- Right-hand wall of a benchtop engraver's frame; 400 a year; indoors, brass chips.
- Positions are (y, z) in mm: back from the base's front, up from the bench.
- Two rails, 12.7 diameter, M5 in their ends, up to 75 N each: (277.2, 207.4), (394.2, 207.4).
- NEMA 23 motor outside, 0.55 N m: (309.2, 204.4), turned 19.5° to follow a sloping cover.
- Two 8 mm cross plates, mid-planes y 9 and 442: M4 screws z 68.5, 135; 4 mm dowels z 101.
- Carriage stop, M4, 200 N: (355, 203).
- Cover, M3: y 156, 295, 432 at z 81 and 120; (429, 290).
- Hood: 4 mm pin (332, 298); inner posts, M4: (445, 224), (445, 256).
- Cable grommet, 14 mm hole: (420, 180).
- Shell around it, wall 2.4: (0, 59), (460, 59), (460, 312.5), (292, 312.5), (233, 146), (0, 146).

The rails, the motor and the cross plates have to agree in position, so I mill this wall from 6 mm 6061 plate and cut all that locates them from the inner face.

Each rail end sits in a 12.72 mm seat, 2 mm deep, and an M5 screw from outside draws it in. That leaves 4 mm of plate, of which the countersink takes 2.85. The front rail's screw must be countersunk: its head reaches about 2.6 mm under the edge of the turned motor.

The motor's 38.1 mm pilot centres in a 38.15 bore, and its four M4 holes are turned by the same 19.5°. Dowel holes for the cross plates are a sliding fit, 4.02, so the wall comes off again; the hood's pin is pressed in. Cover and stop screws are tapped straight through the 6 mm.

The outline follows the shell 4.5 mm inside it, which clears the 2.4 mm wall. It is black anodised.

The model, in OpenSCAD:

```openscad
// Right plate.

$fn = 96;

CLEAR = [[4, 4.5], [5, 5.5]];  // thread, clearance hole
SUNK_HEAD = 2.24;  // ISO 10642, times the thread
LEAD_IN = 0.5;
N23_BOLTS = 47.14;
N23_PILOT = 38.1;
RAIL_D = 12.7;
PIN_GRIP = 0.02;
Y_TRAVEL = 203.2;
Z_TRAVEL = 25.4;
DEPTH = 460;
GROMMET_D = 14;
SHELL_Z = 59;
SILL_Z = 146;
ROOF_Z = 312.5;
TOWER_FOOT_Y = 233;
TOWER_TOP_Y = 292;
LEAN = atan2(TOWER_TOP_Y - TOWER_FOOT_Y, ROOF_Z - SILL_Z);
SHELL_OUTLINE = [
    [0, SHELL_Z], [DEPTH, SHELL_Z], [DEPTH, ROOF_Z],
    [TOWER_TOP_Y, ROOF_Z], [TOWER_FOOT_Y, SILL_Z], [0, SILL_Z]
];
GROOVES = [[11, 448, 81], [11, 448, 120], [302, 441, 290]];  // from y, to y, z
COVER_SCREWS = [
    for (i = [0, 1], y = [156, 295, 432]) [y, GROOVES[i][2]],
    [429, GROOVES[2][2]]
];
HOOD_PIN = [332, 298];
POST_SCREWS = [[445, 224], [445, 256]];
SIDE_T = 6;
CROSS_T = 8;
NEST = 4.5;
FRONT_Y = 5;  // front faces of the cross plates
REAR_Y = 438;
CROSS_SCREWS = [68.5, 135];
CROSS_PIN = 101;
PIN_D = 4;
RAIL_SEAT = 2;
X_BUFFER_AT = [355, 203];
SIDE_WAY = [420, 180];
TABLE_Y = 20;
TABLE_TOP = 166;
HEAD = [TABLE_Y + Y_TRAVEL, TABLE_TOP + Z_TRAVEL];  // y, z
X_RAILS_Y = [54, 171];
X_RAIL_Z = 16;
X_SCREW_Y = 86;
X_SCREW_Z = 13;
CORNER = 4;
eps = 0.01;

function pattern(radius, count, first = 0) =
    [for (k = [0 : count - 1]) let (a = first + 360 * k / count) radius * [cos(a), sin(a)]];

function square_pattern(side, turn = 0) = pattern(side / sqrt(2), 4, 45 + turn);

X_RAILS = [for (y = X_RAILS_Y) HEAD + [y, X_RAIL_Z]];
X_SCREW = HEAD + [X_SCREW_Y, X_SCREW_Z];
X_MOTOR_SCREWS = [for (p = square_pattern(N23_BOLTS, -LEAN)) X_SCREW + p];
CROSS_MIDS = [FRONT_Y + CROSS_T / 2, REAR_Y + CROSS_T / 2];
FRAME_SCREWS = [for (y = CROSS_MIDS, z = CROSS_SCREWS) [y, z]];

// Holes upward from z = 0. sink: a 90 degree mouth's diameter.
module holes(points, d, depth, through = true, sink = 0) {
    for (p = points) translate([p[0], p[1], -eps]) {
        cylinder(d = d, h = depth + (through ? 2 : 1) * eps);
        if (sink > 0)
            cylinder(r1 = sink / 2 + eps, r2 = d / 2 - eps, h = (sink - d) / 2 + 2 * eps);
    }
}

// Holes for countersunk screws, with their heads in the outer face.
module countersunk(points, m) {
    translate([0, 0, SIDE_T]) mirror([0, 0, 1])
        holes(points, lookup(m, CLEAR), SIDE_T, sink = SUNK_HEAD * m);
}

// Fitting bores, each with its lead-in.
module seats(points, d, depth) {
    holes(points, d, depth, through = false, sink = d + 2 * LEAD_IN);
}

module outline() {
    offset(r = CORNER) offset(r = -2 * CORNER) offset(delta = CORNER)
        offset(delta = -NEST) polygon(SHELL_OUTLINE);
}

// What both side plates have, drawn flat with the inner face at z = 0.
module side_plate() {
    difference() {
        linear_extrude(SIDE_T) outline();
        seats(X_RAILS, RAIL_D + 0.02, RAIL_SEAT);
        countersunk(X_RAILS, 5);
        countersunk(POST_SCREWS, 4);
        holes([HOOD_PIN], PIN_D - PIN_GRIP, SIDE_T);
        holes(FRAME_SCREWS, lookup(4, CLEAR), SIDE_T);
        holes([for (y = CROSS_MIDS) [y, CROSS_PIN]], PIN_D + 0.02, SIDE_T);
        holes(COVER_SCREWS, 3, SIDE_T);  // M3
        holes([X_BUFFER_AT], 4, SIDE_T);  // M4
        holes([SIDE_WAY], GROMMET_D, SIDE_T);
    }
}

// The inner face is x = 0.
rotate([90, 0, 90]) difference() {
    side_plate();
    holes([X_SCREW], N23_PILOT + 0.05, SIDE_T);
    holes(X_MOTOR_SCREWS, 4, SIDE_T);  // M4
}
```
